This is the body of the weatherproof housing for a battery charger beside a display stand. Heights count from the lower edge of the stand's rubber band; distances along the stand count from the centreline of the support post.

The post, 25 mm square, reaches from 20 to 516 mm, 2 mm outside the band. Its pilot holes for 4.8 mm screws face the stand at 150, 320 and 490 mm. A 25 mm square arm comes from the stand to the post's foot, at 20 to 45 mm. The charger, 150 × 70 × 42 mm and 0.4 kg, runs on 230 V, is potted to IP67 and hangs upright opposite the post on M4 screws at 200 and 320 mm. An M4 earth stud goes on the same wall, 35 mm behind the centreline at 120 mm. The post's screws carry the earth on to the stand's frame.

The front takes an 8 mm charging socket at 372 mm, and a pane of 112 × 32 mm, upright and centred at 459 mm, to look through. Printed caps close both ends. Each reaches 18 mm into the body and takes two 3.5 mm screws through the charger's wall, 9 mm from the body's end, 43 mm ahead of the centreline and 25 mm behind it. The lower cap has drain holes. A flat cover, screwed to the caps, closes the rear. Five a year.

Post, charger and socket mount on three walls and the rear must open, so the body is a channel: one 5052 sheet, 2 mm thick, laser cut and folded twice at a 4 mm inside radius. All holes are cut flat, before folding.

It is 160 mm wide, 130 mm deep and 536 mm high. Between post and charger 156 − 25 − 42 = 89 mm stays free for leads. Above the post 20 mm remains for the top cap.

The wall toward the stand has three 5.5 mm screw holes and a notch 28 mm wide, open at the bottom. The body can therefore be lowered over the arm with 1.5 mm of play at each side. The opposite wall has the charger's and the earth stud's holes, and four of 4 mm for the caps. The front has an 8.2 mm socket hole and a 100 × 8 mm slot, which the pane overlaps all round. The notch stays open 1.5 mm beside and above the arm; rain that gets in there runs out through the lower cap.

Powder coat keeps the weather off the sheet, but it also insulates. Before coating, mask a 10 mm circle round the earth stud's hole on the inside, and 9 mm circles round the three post screws' holes on the outside. Without bare metal there, a mains fault could leave the body or the stand live.

The part in CadQuery (millimetres):

```python
"""Casing.

x counts to the rear from the outside of the front, so the post's centreline lies at x = 65; y counts away from the stand,
from the middle of the width; z counts up from the band's lower edge. Only BAND_Z, ARM_BOTTOM and NOTCH_TOP count from the floor.
"""

import cadquery as cq

CLEAR_M4 = 4.5
CLEAR_M5 = 5.5
BAND_Z = 206
STAND_TUBE = 25
CASING_DEPTH = 130
CASING_WIDTH = 160
CASING_HEIGHT = 536
CASING_WALL = 2
CASING_BEND = 4
CAP_SPIGOT = 18
CAP_SCREW_X = (22, 90)
CASING_SCREW_Z = (CAP_SPIGOT / 2, CASING_HEIGHT - CAP_SPIGOT / 2)
POST_SCREW_Z = (150, 320, 490)
CHARGER_SCREW_Z = (200, 320)
CASING_JACK_Z = 372
CASING_SLOT_Z, CASING_SLOT = 459, (100, 8)
CASING_EARTH = (100, 120)
ARM_BOTTOM = BAND_Z + CAP_SPIGOT + 2
ARM_PLAY = 1.5
NOTCH_WIDTH, NOTCH_TOP = STAND_TUBE + 2 * ARM_PLAY, ARM_BOTTOM + STAND_TUBE + ARM_PLAY


def drill(y, points, diameter, depth):
    """Holes along y through points (x, z), starting at y; a positive depth runs towards -y."""
    return cq.Workplane("XZ", origin=(0, y, 0)).pushPoints(points).circle(diameter / 2).extrude(depth)


inside = (
    cq.Workplane("XY")
    .box(CASING_DEPTH - CASING_WALL, CASING_WIDTH - 2 * CASING_WALL, CASING_HEIGHT, centered=(False, True, False))
    .edges("|Z and <X")
    .fillet(CASING_BEND)
    .translate((CASING_WALL, 0, 0))
)
casing = (
    cq.Workplane("XY")
    .box(CASING_DEPTH, CASING_WIDTH, CASING_HEIGHT, centered=(False, True, False))
    .edges("|Z and <X")
    .fillet(CASING_BEND + CASING_WALL)
    .cut(inside)
)

slot = cq.Workplane("YZ").center(0, CASING_SLOT_Z).slot2D(*CASING_SLOT, angle=90).extrude(CASING_WALL)
jack = cq.Workplane("YZ").center(0, CASING_JACK_Z).circle(4.1).extrude(CASING_WALL)
notch = (
    cq.Workplane("XY")
    .box(NOTCH_WIDTH, CASING_WIDTH, NOTCH_TOP - BAND_Z, centered=(True, True, False))
    .translate((CASING_DEPTH / 2, -CASING_WIDTH / 2, 0))
)
cap_screws = drill(CASING_WIDTH / 2, [(x, z) for x in CAP_SCREW_X for z in CASING_SCREW_Z], 4, CASING_WALL)
post_screws = drill(-CASING_WIDTH / 2, [(CASING_DEPTH / 2, z) for z in POST_SCREW_Z], CLEAR_M5, -CASING_WALL)
charger_screws = drill(CASING_WIDTH / 2, [(CASING_DEPTH / 2, z) for z in CHARGER_SCREW_Z], CLEAR_M4, CASING_WALL)
earth = drill(CASING_WIDTH / 2, [CASING_EARTH], CLEAR_M4, CASING_WALL)

result = (
    casing.cut(slot)
    .cut(jack)
    .cut(cap_screws)
    .cut(post_screws)
    .cut(notch)
    .cut(charger_screws)
    .cut(earth)
)
```
